The oil box closes the front of an oil-sealed vacuum pump. It holds the oil round the pumping cartridge and collects the exhaust gas. Heights and x are from the shaft line, lengths forward from the rear joint, in mm.

- Rear joint: flat face against a housing rim with a 2 mm O-ring; M8 screws at (±75, 105) and (±75, −80).
- Cartridge inside: reaches 181 forward, x ±59, heights −71 to 100.
- Rails pass below at height −98.
- Oil: 1.2 L at about 75 °C; up to 750 W ends as heat.
- Gas pressure: 0.5 bar gauge.
- Openings: G3/4 exhaust and G3/4 filler, both upward; G1/4 drain.
- Level visible from −30 to 35 through a 100 × 24 × 3 glass, under a 34 × 142 × 10 bezel with two M6 screws 123 apart.
- Outside width: at most 200.
- Yearly need: 3,000.

Heat and shape decide this part. A380 conducts heat well, and die casting gives the fins at no extra machining. Each side has twelve, 18.5 mm high. Their faces add 24 × 2 × 18.5 × 195 = 0.17 m². They thin from 5.6 to 3.2 mm outward, so that side slides can draw off them.

The side walls are 3.7 mm at the rim and thicken forward with the draft. At 0.5 bar the joint is pushed apart by at most 145 × 210 × 0.05 = 1,520 N, or 380 N for each M8 screw in its 8 mm lug.

Filler and exhaust threads lie in bosses under the roof. The glass lies in a recess of the front wall, over a slot 10 × 86 mm, with an O-ring groove round it. The drain opens from a trough in the floor. Its hole lies a little above the trough's bottom, so some oil stays unless the box is tilted.

CAD program (FreeCAD, mm):

```python
"""Oil box."""

import FreeCAD as App
import Part
from FreeCAD import Vector
from math import radians, sin, sqrt, tan

DRAFT = 0.5
DIE_STOCK = 0.6
FRONT = Vector(0, 0, 1)
BACK = Vector(0, 0, -1)
UP = Vector(0, 1, 0)
DOWN = Vector(0, -1, 0)
RIGHT = Vector(1, 0, 0)
SIDES = (-1, 1)
G34 = 26.44
G34_PITCH = 1.814
G14 = 13.16
G14_PITCH = 1.337
CORD_ROOM = 2
GROOVE_W = 3.6
FINE_ROOM = 1.35
BOX_L, BOX_W, BOX_LOW, TOP, BOX_WALL, TOP_WALL, FRONT_WALL = 201, 136, -85, 118, 3.7, 4.7, 5
FLANGE_W, FLANGE_LOW, FLANGE_T, LUG, LUG_T = 174, -97, 6, 20, 8
BOX_SCREWS = [(s * 75, v) for v in (105, -80) for s in SIDES]
FINS, FIN_TOP, FIN_PITCH, FIN_H, LAST_FIN_BACK = 12, 90, 14, 18.5, 30
PANEL_W, PANEL_TOP, PANEL = 120, 89.5, BOX_L - 1.5
LABEL_AT, LABEL_W, LABEL_H = (25, 26), 61, 92
SEAT_V, PLUG_X, PLUG_W, PLUG_PAD, PLUG_BOSS = 117, 39, BOX_L - 25.5, 36, 9
OUTLET_BORE = 27
OUTLET_DEPTH = 2.8
SKID_X, SKID_R, SKID_H = 60, 4.5, 1.5
DRAIN_V, DRAIN_SEAT, DRAIN_BOSS, DRAIN_D, ARCH_W = -73.5, BOX_L - 10, 10, 22.5, 37
BEZEL_AT, BEZEL_W, BEZEL_H, BEZEL_T, BEZEL_R, BEZEL_SCREW = (-41, 2), 34, 142, 10, 6, 61.5
SIGHT_W = 10
SIGHT_H = 86
BEZEL_SEAT = PANEL - BEZEL_T
GLASS_GAP = 0.3
GLASS_RING_W = 18
GLASS_RING_H = 94
BAND_R = 10


def level(points, w):
    return [(*p, w) for p in points]


PLUG_PLACES = [(s * PLUG_X, SEAT_V, PLUG_W) for s in SIDES]
BEZEL_SCREWS = [(BEZEL_AT[0], BEZEL_AT[1] + s * BEZEL_SCREW) for s in SIDES]
# places, along, d, depth, pitch, thread
OIL_BOX_HOLES = {
    "flange screws": (level(BOX_SCREWS, 0), FRONT, 9, LUG_T + 1, 0, 0),
    "filler and outlet G3/4": (PLUG_PLACES, DOWN, G34, 18, G34_PITCH, 15),
    "drain G1/4": ([(0, DRAIN_V, DRAIN_SEAT)], BACK, G14, 16, G14_PITCH, 13),
    "drain O-ring": ([(0, DRAIN_V, DRAIN_SEAT)], BACK, 18, FINE_ROOM, 0, 0),
    "bezel screws": (level(BEZEL_SCREWS, BEZEL_SEAT), BACK, 6, 14.5, 1, 12.5)}


def core_size(d, pitch):
    """The tap drill, to a tenth."""
    return round(d - pitch + 0.001, 1)


def drill(table):
    drills = []
    for places, along, d, depth, pitch, thread in table.values():
        for p in places:
            size = core_size(d, pitch) if pitch else d
            drills.append(Part.makeCylinder(size / 2, depth, Vector(*p), along))
            if pitch:
                drills.append(Part.makeCylinder(d / 2, thread, Vector(*p), along))
    return drills


def outline(corners, z, grow=0):
    """A closed wire round (x, y, radius) corners, offset outwards by grow."""
    rounds = []
    for i, (x, y, radius) in enumerate(corners):
        corner = Vector(x, y, z)
        back = (Vector(*corners[i - 1][:2], z) - corner).normalize()
        ahead = (Vector(*corners[(i + 1) % len(corners)][:2], z) - corner).normalize()
        inwards = (back + ahead).normalize()
        half = back.getAngle(ahead) / 2
        corner = corner - inwards * (grow / sin(half))
        r = radius + grow
        rounds.append((corner + back * (r / tan(half)),
                       corner + inwards * (r / sin(half) - r),
                       corner + ahead * (r / tan(half))))
    edges = []
    for i, (start, middle, end) in enumerate(rounds):
        edges.append(Part.LineSegment(rounds[i - 1][2], start).toShape())
        if corners[i][2]:
            edges.append(Part.Arc(start, middle, end).toShape())
    return Part.Wire(edges)


def prism(corners, z, height):
    return Part.Face(outline(corners, z)).extrude(Vector(0, 0, height))


def drafted(corners, z, height, taper):
    """A prism that narrows by the taper, in degrees, away from z."""
    grow = -abs(height) * tan(radians(taper))
    return Part.makeLoft([outline(corners, z), outline(corners, z + height, grow)], True, True)


def rounded(width, height, radius, at=(0, 0)):
    """The corners of a rounded rectangle."""
    x, y = at
    return [(x - width / 2, y - height / 2, radius), (x + width / 2, y - height / 2, radius),
            (x + width / 2, y + height / 2, radius), (x - width / 2, y + height / 2, radius)]


def slab(width, low, high, radius):
    """A rounded rectangle on the centre line."""
    return rounded(width, high - low, radius, (0, (low + high) / 2))


def slot(width, height, at, z):
    """An upright slot."""
    x, y = at
    r = width / 2
    high, low = y + height / 2 - r, y - height / 2 + r
    return Part.Wire([
        Part.Arc(Vector(x + r, high, z), Vector(x, high + r, z), Vector(x - r, high, z)).toShape(),
        Part.LineSegment(Vector(x - r, high, z), Vector(x - r, low, z)).toShape(),
        Part.Arc(Vector(x - r, low, z), Vector(x, low - r, z), Vector(x + r, low, z)).toShape(),
        Part.LineSegment(Vector(x + r, low, z), Vector(x + r, high, z)).toShape()])


def fin(length):
    section = [(-2, -6, 0), (0.4, -2.8, 2), (FIN_H, -1.6, 1.3), (FIN_H, 1.6, 1.3), (0.4, 2.8, 2), (-2, 6, 0)]
    blade = prism(section, 0, length)
    blade.rotate(Vector(), UP, -DRAFT)
    # swept-back nose
    plan = prism([(-5, 1, 0), (FIN_H + 1, 1, 0), (FIN_H + 1, length - 8, 9), (-5, length - 1, 0)], -8, 16)
    plan.rotate(Vector(), RIGHT, 90)
    return blade.common(plan)


def room_outline(z):
    """The room's section at z: a rounded rectangle with a trough to the drain."""
    inset = (z + DIE_STOCK) * tan(radians(0.75))
    floor = BOX_LOW + BOX_WALL
    side, low, high = BOX_W / 2 - BOX_WALL - inset, floor + inset, TOP - TOP_WALL - inset
    r = 5 - inset
    k = r * (1 - sqrt(0.5))
    lip = Vector(sqrt(12.5 ** 2 - (floor - DRAIN_V) ** 2), floor, z)
    inwards = (Vector(0, DRAIN_V, z) - lip).normalize()
    right = [
        (lip + inwards * inset, lip + (inwards + UP).normalize() * inset, lip + UP * inset),
        (Vector(side - r, low, z), Vector(side - k, low + k, z), Vector(side, low + r, z)),
        (Vector(side, high - r, z), Vector(side - k, high - k, z), Vector(side - r, high, z))]
    left = [[Vector(-p.x, p.y, z) for p in reversed(arc)] for arc in reversed(right)]
    rounds = right + left
    edges = []
    for i, arc in enumerate(rounds):
        if i:
            edges.append(Part.LineSegment(rounds[i - 1][2], arc[0]).toShape())
        edges.append(Part.Arc(*arc).toShape())
    # trough to the drain
    edges.append(Part.Arc(rounds[-1][2], Vector(0, DRAIN_V - 12.5 + inset, z), rounds[0][0]).toShape())
    return Part.Wire(edges)


def oil_box_room():
    end = BOX_L - FRONT_WALL
    room = Part.makeLoft([room_outline(0), room_outline(end)], True, True)
    room = room.makeFillet(1.5, [e for e in room.Edges if e.CenterOfMass.z > end - 0.01])
    # the back of the bezel's recess
    seat = rounded(BEZEL_W + 9.5, BEZEL_H + 8, 10, BEZEL_AT)
    solids = [
        drafted(seat, BEZEL_SEAT, BEZEL_T, -3),
        drafted(seat, BEZEL_SEAT, -4.5, 40),
        Part.makeCone(ARCH_W / 2 + 3, ARCH_W / 2 + 4.5, 12, Vector(0, DRAIN_V - 2.5, DRAIN_SEAT - 5)),
        Part.makeCone(11, 11.5, 6, Vector(0, DRAIN_V, DRAIN_SEAT - DRAIN_BOSS))]
    for p in level(BEZEL_SCREWS, BEZEL_SEAT - 18):
        solids.append(Part.makeCone(5.5, 6, 16, Vector(*p)))
    wide = PLUG_PAD / 2 + 1
    narrow = wide - 44 / tan(radians(88))
    for s in SIDES:
        x = s * PLUG_X
        boss = prism([(x - wide, -22, 0), (x + wide, -22, 0), (x + narrow, 22, 16), (x - narrow, 22, 16)],
                     0, PLUG_BOSS - 2)
        boss.Placement = App.Placement(Vector(0, SEAT_V - PLUG_BOSS, PLUG_W), App.Rotation(RIGHT, 1 - 90))
        solids.append(boss)
    for solid in solids:
        room = room.cut(solid)
    return room


def oil_box_casting():
    long_fin, short_fin = fin(BOX_L), fin(BOX_L - LAST_FIN_BACK)
    fin_levels = [FIN_TOP - i * FIN_PITCH for i in range(FINS)]
    # draft on the flange between the fins
    y = FIN_TOP + 4
    wedge = Part.makePolygon([
        Vector(BOX_W / 2 - 1, y, FLANGE_T - 1), Vector(FLANGE_W / 2 - 1, y, FLANGE_T - 0.1),
        Vector(BOX_W / 2 - 1, y, FLANGE_T + 1), Vector(BOX_W / 2 - 1, y, FLANGE_T - 1)])
    side = Part.Face(wedge).extrude(DOWN * (FIN_TOP - fin_levels[-1] + 8))
    fins = [long_fin.translated(Vector(BOX_W / 2, v, 0)) for v in fin_levels[:-1]]
    fins.append(short_fin.translated(Vector(BOX_W / 2, fin_levels[-1], 0)))
    side = side.multiFuse(fins)

    box = drafted(slab(BOX_W, BOX_LOW, TOP, 8), 0, BOX_L, DRAFT)
    box = box.makeFillet(3, [e for e in box.Edges if e.CenterOfMass.z > BOX_L - 0.01])
    parts = [Part.makeCone(16.2, 14.5, DRAIN_SEAT, Vector(0, DRAIN_V, 0))]
    # a skid along each lower edge
    skid_l = BOX_L - 3
    for s in SIDES:
        parts.append(Part.makeCone(SKID_R, SKID_R - skid_l * tan(radians(DRAFT)), skid_l,
                                   Vector(s * SKID_X, BOX_LOW - SKID_H + SKID_R, 0)))
    parts.append(drafted(slab(FLANGE_W, FLANGE_LOW, TOP + 0.5, BAND_R), -DIE_STOCK, FLANGE_T + DIE_STOCK, 2))
    for p in BOX_SCREWS:
        parts.append(drafted(rounded(LUG, LUG, 7, p), LUG_T, FLANGE_T - LUG_T, -5))
    parts += [side, side.mirror(Vector(), RIGHT)]
    box = box.multiFuse(parts).removeSplitter()
    # the flange's back is machined flat
    box = box.cut(Part.makeBox(200, 240, DIE_STOCK + 1, Vector(-100, -110, -DIE_STOCK - 1)))

    # sunk front panel with a gabled top
    panel = [(-PANEL_W / 2, FLANGE_LOW, 2), (PANEL_W / 2, FLANGE_LOW, 2), (PANEL_W / 2, PANEL_TOP, 2),
             (0, PANEL_TOP + 2, 2), (-PANEL_W / 2, PANEL_TOP, 2)]
    box = box.cut(drafted(panel, PANEL, 2, -15))
    box = box.cut(drafted(rounded(LABEL_W, LABEL_H, 5, LABEL_AT), PANEL - 0.8, 1, -10))
    recess = rounded(BEZEL_W + 1.6, BEZEL_H + 1.6, BEZEL_R + 0.8, BEZEL_AT)
    box = box.cut(drafted(recess, BEZEL_SEAT + DIE_STOCK, BEZEL_T, -2))
    # notch to lever the bezel out
    notch = rounded(12, 3.5, 0.5, (BEZEL_AT[0], BEZEL_AT[1] - BEZEL_H / 2))
    box = box.cut(drafted(notch, PANEL - 3, 4, -5))
    arch_at, arch_w, arch_h = (0, DRAIN_V - 12.5), ARCH_W - 2, ARCH_W - 2 + 20
    grow = 2 * 12 * tan(radians(8))
    box = box.cut(Part.makeLoft([
        slot(arch_w, arch_h, arch_at, DRAIN_SEAT - 0.5),
        slot(arch_w + grow, arch_h + grow, arch_at, DRAIN_SEAT - 0.5 + 12)], True, True))
    box = box.fuse(Part.makeCone(DRAIN_D / 2 + 1, DRAIN_D / 2 + 0.5, 2,
                                 Vector(0, DRAIN_V, DRAIN_SEAT + DIE_STOCK - 2)))
    box = box.cut(oil_box_room())
    pads = [Part.makeCone(PLUG_PAD / 2 + 0.3, PLUG_PAD / 2, 2, Vector(x, v - 2, w), UP) for x, v, w in PLUG_PLACES]
    box = box.multiFuse(pads).removeSplitter()
    # the filler's face seal and the outlet's mouth
    for (x, v, w), size, depth in zip(PLUG_PLACES, (31, OUTLET_BORE), (FINE_ROOM, OUTLET_DEPTH)):
        box = box.cut(Part.makeCone(size / 2 - 0.05, size / 2, depth, Vector(x, v - depth, w), UP))
    return box


box = oil_box_casting()
box = box.cut(Part.makeCylinder(DRAIN_D / 2 + 2, 1, Vector(0, DRAIN_V, DRAIN_SEAT)))
box = box.cut(prism(rounded(BEZEL_W + 1, BEZEL_H + 1, BEZEL_R + 0.5, BEZEL_AT), BEZEL_SEAT, 1))
sight = Part.Face(slot(SIGHT_W, SIGHT_H, BEZEL_AT, BEZEL_SEAT))
box = box.cut(sight.extrude(BACK * FRONT_WALL))
# O-ring groove
groove_depth = BACK * (CORD_ROOM - GLASS_GAP)
groove = Part.Face(slot(GLASS_RING_W + GROOVE_W, GLASS_RING_H + GROOVE_W, BEZEL_AT, BEZEL_SEAT)).extrude(groove_depth)
island = Part.Face(slot(GLASS_RING_W - GROOVE_W, GLASS_RING_H - GROOVE_W, BEZEL_AT, BEZEL_SEAT)).extrude(groove_depth)
box = box.cut(groove.cut(island))
for hole in drill(OIL_BOX_HOLES):
    box = box.cut(hole)

result = box.removeSplitter()
Part.show(result)
```
